Please design the front housing of a wall air conditioner. It covers the works, lets room air in at the top and carries a hinged front panel. We need 300,000 a year.

Measure x from the middle, y from the wall and z from the lower rear edge, in mm.

- The chassis inside is 768 wide at the wall and 276.5 high. Four catches, 12 wide, stand on its top at x ±100 and ±320, 18 from the wall.
- Three bosses with 2.8 pilot holes end at y 200.5, z 122, x 0 and ±250.
- Two filters, 292 × 160 × 2.5, slide in from the front at z 269.5, centred at x -178 and 121.
- The panel's two arms, 4.2 thick, turn on 6 mm pins at x ±382.5, y 156, z 270.
- The air outlet's flap is 673 long and lies below z 76.
- The outlet's floor, part of the chassis, starts at y 111, z 11.7 and rises toward the wall at 33 degrees. The housing laps over its edge.
- The wall plate's two toes carry the underside. They are 50 wide, centred at x -168.5 and 111.5, and reach 7.5 from the wall with their tops at z 4.4.
- The display board's front is at y 176, with 2.9 screws at x 361 and 378, z 72. Its receiver window is 34 × 13, centred at x 363, z 45; its button is at x 370.5, z 59 and its lamps at x 352, z 57 and 68.
- The panel's two catches, 10 wide, snap in at x ±150, z 103.
- Two snap-in covers, 62 × 46 × 1.2, close the underside at x -345 and 322, from 5 to 51 from the wall. Pipes can also leave through the left side, up to 66 from the wall and between z 8 and 62.
- The hung unit must tilt at least 13 degrees about the wall at z 270.

Users handle it, and it is seen from below.

This is a large, visible shell with openings on several sides, so I mould it in HIPS, 3 mm thick. It pulls to the front, with one slide for the top grille and one for the underside. The sides and top have 0.6 degrees of draft.

The shell is 780 wide, which leaves 3 mm between its walls and the chassis. Sixty slots of 93 × 8 mm open 0.045 m² of the top and are too narrow for a finger.

Four windows in the top take the chassis' catches, and three recessed seats in front take screws into the bosses. Rails and slots guide the filters. Stepped slots at both ends let the mould reach the 6 mm hinge pins; a ledge below each pin holds the open panel.

Above z 270 the rear edge is cut back by 3 mm over 10 mm. That gives 16.7 degrees of tilt, against the 13 asked for.

CAD program (CadQuery, mm):

```python
"""Frame. The wall is at y = 0 and the room at negative y, so the brief's y 156 is -156 here."""

import math
import cadquery as cq

DRAFT = 0.6
SMALL_PILOT = 2.3
CLEAR = 4
WIDTH, CASE_WALL, EDGE_R = 780, 3, 3
HEIGHT = 280  # at the wall
CURVE_R, CURVE_Y, BELLY, LEAN = 102, -105, 2.7, 1  # round lower front; slopes of underside and front
CURVE_Z = CURVE_R / math.cos(math.radians(BELLY)) - CURVE_Y * math.tan(math.radians(BELLY))
BROW_Z, CROWN_Y, BROW_R = 244, -159, 10
OUTLET_X, OUTLET_Y, OUTLET_Z = 340, -114, 76.5
RECESS_Y, RECESS_Z, RECESS_SLOT = -199, 110, (207, 225, 100, 105)
FIELD = (344, 383, 35, 74)
RECEIVER = (346, 380, 38.5, 51.5)
FIELD_DEPTH, BUTTON, BUTTON_D, LAMPS, LAMP_D = 0.4, (370.5, 59), 6.5, [(352, 68), (352, 57)], 2
COVER_X, COVER_W, COVER_Y, COVER_T, COVER_CORNER, COVER_GAP = (-345, 322), 62, (-51, -5), 1.2, 9, 0.15
KNOCK_OUT = (-302, -70)  # corner of the groove round the left cover
PIPE_PORT = (-66, 8, 62)
TOP_RELIEF, LAP_L, LAP_T = 3, 8, 2  # room to swing the hung unit out; the lip that laps over the outlet's floor
FRAME_SCREWS, FRAME_SEAT_Y = [(x, 122) for x in (-250, 0, 250)], -203.5
SERVICE_WINDOWS, COIL_WINDOW_Z = [(290, 381, 115, 238), (358, 381, 105, 120)], (140, 228)
GRILLE_Y, GRILLE_SLOT, GRILLE_BAR, GRILLE_COUNT = -88, (93, 8), (6, 4), (6, 10)
CLIP_X, CLIP_Y, CLIP_W = (-320, -100, 100, 320), -18, 12
HINGE = (-156, 270)
HINGE_X = 382.5
HINGE_D = 6
PANEL_OPEN = 85
FINGER_L, FINGER_R, FINGER_ANGLE, DETENT_X = 30, 3.5, -61.8, 381  # stop and detent of the open panel
CATCH_X, CATCH_Z, CATCH_W = 150, 103, 10
MID_X = -28.5
DUCT_W = 587
LIP = (-111, 11.7)
FLOOR_ANGLE = 33
HOOK_Z = 270
SHEET = 0.8
LEG_X, LEG_W, TOE_Z, TOE_L = (MID_X - 140, MID_X + 140), 50, 3.6, 7.5  # legs of the wall plate, whose toes carry the underside
FILTER_W = 292
FILTER_T = 2.5
FILTER_PITCH = 299
FILTER_AT = (-167, 269.5)
FILTER_PLAY = 1.5
GRIP_W = 40
DISPLAY_Y = -176
DISPLAY_SCREWS = [(361, 72), (378, 72)]


def front(y):
    return cq.Workplane("XZ", origin=(0, y, 0))


def side(x):
    return cq.Workplane("YZ", origin=(x, 0, 0))


def level(z):
    return cq.Workplane("XY", origin=(0, 0, z))


def underside(x, offset=0):
    slope = math.radians(BELLY)
    normal = (0, math.sin(slope), math.cos(slope))
    return cq.Workplane(cq.Plane((x, offset * normal[1], offset * normal[2]), (1, 0, 0), normal))


def polar(origin, length, angle):
    return origin[0] + length * math.cos(math.radians(angle)), origin[1] + length * math.sin(math.radians(angle))


def on_curve(angle, r=CURVE_R):
    """A point of the round lower front, so many degrees below its foremost line."""
    return polar((CURVE_Y, CURVE_Z), r, 180 + angle)


def block(plane, bounds, depth, grow=0, draft=DRAFT):
    """A rectangle (u0, u1, v0, v1) extruded from the plane, to either side, narrowing as it goes."""
    u0, u1, v0, v1 = bounds
    outline = plane.moveTo((u0 + u1) / 2, (v0 + v1) / 2).rect(abs(u1 - u0) + 2 * grow, v1 - v0 + 2 * grow)
    return outline.extrude(depth, taper=draft)


def pegs(plane, centres, d, depth, draft=DRAFT):
    """Discs extruded from the plane, to either side, narrowing as they go."""
    return plane.pushPoints(centres).circle(d / 2).extrude(depth, taper=draft)


def across(points, x0=-WIDTH, x1=WIDTH):
    """A side outline extruded from x0 to x1."""
    return side(x0).polyline(points).close().extrude(x1 - x0)


LAPS = [(LAP_T, (-OUTLET_X, OUTLET_X)), (LAP_L, (MID_X - DUCT_W / 2 + 2, MID_X + DUCT_W / 2 - 2))]  # longer between the duct's cheeks
FILTER_X = [MID_X + k * FILTER_PITCH / 2 for k in (-1, 1)]


def over_floor(along, up):
    """A point above the outlet's floor, so far along it from the lip."""
    return polar(polar(LIP, along, FLOOR_ANGLE), up, FLOOR_ANGLE + 90)


def at_hinge(*points):
    return [(HINGE[0] + y, HINGE[1] + z) for y, z in points]


def case(inset=0):
    """The side outline of the case, well beyond both its ends."""
    foot, chest, behind = on_curve(90 - BELLY), on_curve(-LEAN), 20
    brow = (chest[0] + (BROW_Z - chest[1]) * math.tan(math.radians(LEAN)), BROW_Z)
    crown, top = [(y, HEIGHT + y * math.tan(math.radians(DRAFT))) for y in (CROWN_Y, behind)]
    outline = (
        side(-WIDTH)
        .moveTo(*foot)
        .lineTo(behind, -behind * math.tan(math.radians(BELLY)))
        .lineTo(*top)
        .lineTo(*crown)
        .lineTo(*brow)
        .lineTo(*chest)
        .threePointArc(on_curve(45), foot)
        .close()
    )
    if inset:
        outline = outline.offset2D(-inset)
    return (
        outline.extrude(2 * WIDTH)
        .edges("|X")
        .filter(lambda e: e.Center().z > BROW_Z - 10 and e.Center().y < 0)
        .fillet(BROW_R - inset)
    )


def frame_body(inset=0):
    """The frame's outside, or with an inset its room."""
    body = case(inset).intersect(block(front(inset), (inset - WIDTH / 2, WIDTH / 2 - inset, -80, 380), 230))
    if not inset:
        body = body.edges().filter(lambda e: abs(e.Center().x) > OUTLET_X and e.Center().y < -1).fillet(EDGE_R)
    recess = block(front(-215), (-OUTLET_X - 1, OUTLET_X + 1, OUTLET_Z - 5, RECESS_Z), -215 - RECESS_Y - inset, inset)
    seats = pegs(front(-215), FRAME_SCREWS, 11 + 2 * inset, -215 - FRAME_SEAT_Y - inset)
    return body.cut(recess).cut(seats)


def top_relief():
    return across([(0, HOOK_Z), (0, HEIGHT + 1), (-1.1 * TOP_RELIEF, HEIGHT + 1)])


def pipe_port():
    return block(front(1), (-WIDTH / 2 - 5, -WIDTH / 2 + 8, *PIPE_PORT[1:]), 1 - PIPE_PORT[0])


def cover_outline(grow=0):
    x, y0, y1 = COVER_W / 2 + grow, COVER_Y[0] - grow, COVER_Y[1] + grow
    return [(-x, y1), (-x, y0 + COVER_CORNER), (COVER_CORNER - x, y0), (x - COVER_CORNER, y0), (x, y0 + COVER_CORNER), (x, y1)]


within = case(1)  # keeps ribs and bosses inside the wall

frame = frame_body().cut(frame_body(CASE_WALL))
frame = frame.cut(block(front(-215), (-OUTLET_X - 1, OUTLET_X + 1, -5, OUTLET_Z), -215 - OUTLET_Y))
frame = frame.cut(pipe_port()).cut(top_relief())
frame = frame.cut(block(front(RECESS_Y), RECESS_SLOT, -5))

# the underside laps over the chassis' lip in front; behind, forked ribs ride on the wall plate's toes
y, nose = LIP[0] - 0.4, (OUTLET_Y, over_floor(-2.2, LAP_T + 0.2)[1])
for length, ends in LAPS:
    lap = [(OUTLET_Y, 7), nose, over_floor(length, LAP_T + 0.2), over_floor(length, 0.2), (y, LIP[1]), (y, 7)]
    frame = frame.union(across(lap, *ends))
z = TOE_Z + SHEET + 0.3
fork = across([(0, 0), (0, z + 2.2), (-5, z), (-TOE_L - 1, z - 0.1), (-TOE_L - 1, 0)])
for x in [leg + k * LEG_W / 3 for leg in LEG_X for k in (-1, 1)]:
    rib = block(front(LIP[0]), (x - 2.1, x + 2.1, 0, 8.2), LIP[0] + 2)
    frame = frame.union(rib.intersect(within).cut(fork))

# display field, with holes for receiver window, button and lamps
field_floor = pegs(side(0), [(CURVE_Y, CURVE_Z)], 2 * (CURVE_R - FIELD_DEPTH), WIDTH, 0)
frame = frame.cut(block(front(-215), FIELD, -50).cut(field_floor))
frame = frame.cut(block(front(-215), RECEIVER, -45, 0.6))
frame = frame.cut(pegs(front(-215), [BUTTON], BUTTON_D + 1.3, -45))
frame = frame.cut(pegs(front(-215), LAMPS, LAMP_D + 0.6, -45))
for at in DISPLAY_SCREWS:
    frame = frame.union(pegs(front(-205), [at], 6.6, -205 - DISPLAY_Y).intersect(within))
frame = frame.cut(pegs(front(DISPLAY_Y), DISPLAY_SCREWS, SMALL_PILOT, 19, 0))

# seats of the underside covers, and the knock-out groove
for x in COVER_X:
    frame = frame.cut(underside(x, -1).polyline(cover_outline(COVER_GAP)).close().extrude(1 + COVER_T))
    opening = (-COVER_W / 2, COVER_W / 2, COVER_Y[0] + COVER_CORNER + 1, COVER_Y[1] - 3)
    opening = (opening[0] - COVER_GAP, opening[1] + COVER_GAP, *opening[2:])
    frame = frame.cut(block(underside(x), opening, CASE_WALL + 1, draft=0))
    # nail notches at the cut corners
    for k in (-1, 1):
        corner = (k * (COVER_W - COVER_CORNER) / 2, COVER_Y[0] + COVER_CORNER / 2, 0)
        plane = underside(x).transformed(rotate=(0, 0, k * 45), offset=corner)
        frame = frame.cut(block(plane, (-3.5, 3.5, -COVER_GAP, 3), CASE_WALL + 1, draft=0))
(x, y), corner = KNOCK_OUT, COVER_CORNER
t = 3 * math.tan(math.radians(22.5))  # from a corner of the groove to the ends of its 3 mm bend
s = t * math.sqrt(0.5)
groove = (
    underside(0)
    .moveTo(6 - WIDTH / 2, y)
    .lineTo(x - corner - t, y)
    .tangentArcPoint((t + s, s))
    .lineTo(x - s, y + corner - s)
    .tangentArcPoint((s, s + t))
    .lineTo(x, COVER_Y[1])
    .wire()
    .offset2D(0.5)
    .extrude(0.5, both=True)
)
frame = frame.cut(groove)

# intake grille, clip windows and filter rails
grille = (
    cq.Workplane("XY", origin=(MID_X, GRILLE_Y, HEIGHT + 1))
    .rarray(GRILLE_SLOT[0] + GRILLE_BAR[0], GRILLE_SLOT[1] + GRILLE_BAR[1], *GRILLE_COUNT)
    .rect(*GRILLE_SLOT)
    .extrude(-7, taper=DRAFT)
)
frame = frame.cut(grille)
for x in CLIP_X:
    frame = frame.cut(block(level(HEIGHT + 1), (x - CLIP_W / 2, x + CLIP_W / 2, CLIP_Y - 7, CLIP_Y), -6, 0.3))
z = FILTER_AT[1]
for k, x in zip((-1, 1), FILTER_X):
    half = FILTER_W / 2 + FILTER_PLAY
    frame = frame.cut(block(front(FILTER_AT[0] - 15), (x - half, x + half, z + 0.1, z + FILTER_T + 1), -25, 0.4))
    # windows for a finger behind the filter's grip, to the coil and for the panel's catches
    frame = frame.cut(block(front(-215), (x - GRIP_W / 2, x + GRIP_W / 2, BROW_Z + 9, z - 3), -55, 5))
    frame = frame.cut(block(front(-215), (x - FILTER_W / 2 + 8, x + FILTER_W / 2 - 8, *COIL_WINDOW_Z), -20))
    catch = (k * (CATCH_X - CATCH_W / 2 - 1), k * (CATCH_X + CATCH_W / 2 + 1), CATCH_Z - 0.2, CATCH_Z + 5.5)
    frame = frame.cut(block(front(RECESS_Y), catch, -5))
for x in (MID_X - FILTER_PITCH, MID_X, MID_X + FILTER_PITCH):
    for bounds in ((x - 1.7, x + 1.7, z - 3, HEIGHT), (x - 10, x + 10, z - 3.4, z)):
        frame = frame.union(block(front(FILTER_AT[0] - 10), bounds, -105).intersect(within))
for window in SERVICE_WINDOWS:
    frame = frame.cut(block(front(-215), window, -20))
frame = frame.cut(pegs(front(-215), FRAME_SCREWS, CLEAR, -20, 0))

# stepped slots for the panel's arms, through which the mould reaches the pins
for k in (-1, 1):
    for y, z in at_hinge((0, -9.5), (9, 4)):
        frame = frame.cut(block(front(-215), (k * (HINGE_X - 5), k * (HINGE_X + 3.2), z, HEIGHT + 5), -215 - y))

# hinge pins, and ledges on which the open panel's fingers rest: steep above, with a long ramp behind
(y, z), wall = polar(HINGE, FINGER_L, FINGER_ANGLE - PANEL_OPEN), HINGE_X + 3.5
z -= FINGER_R + 2
for k in (-1, 1):
    frame = frame.union(pegs(side(k * wall), [HINGE], HINGE_D, -k * 5.2, 0))
    ledge = (
        front(y - 15)
        .polyline([(k * wall, z + 2.9), (k * DETENT_X, z), (k * DETENT_X, z - 1.2), (k * wall, z - 1.4)])
        .close()
        .extrude(-30)
    )
    ramp = (
        level(z - 5)
        .polyline([(k * wall, y + 13), (k * DETENT_X, y + 2), (k * DETENT_X, y - 15), (k * wall, y - 15)])
        .close()
        .extrude(10)
    )
    frame = frame.union(ledge.intersect(ramp).intersect(within))

result = frame
```
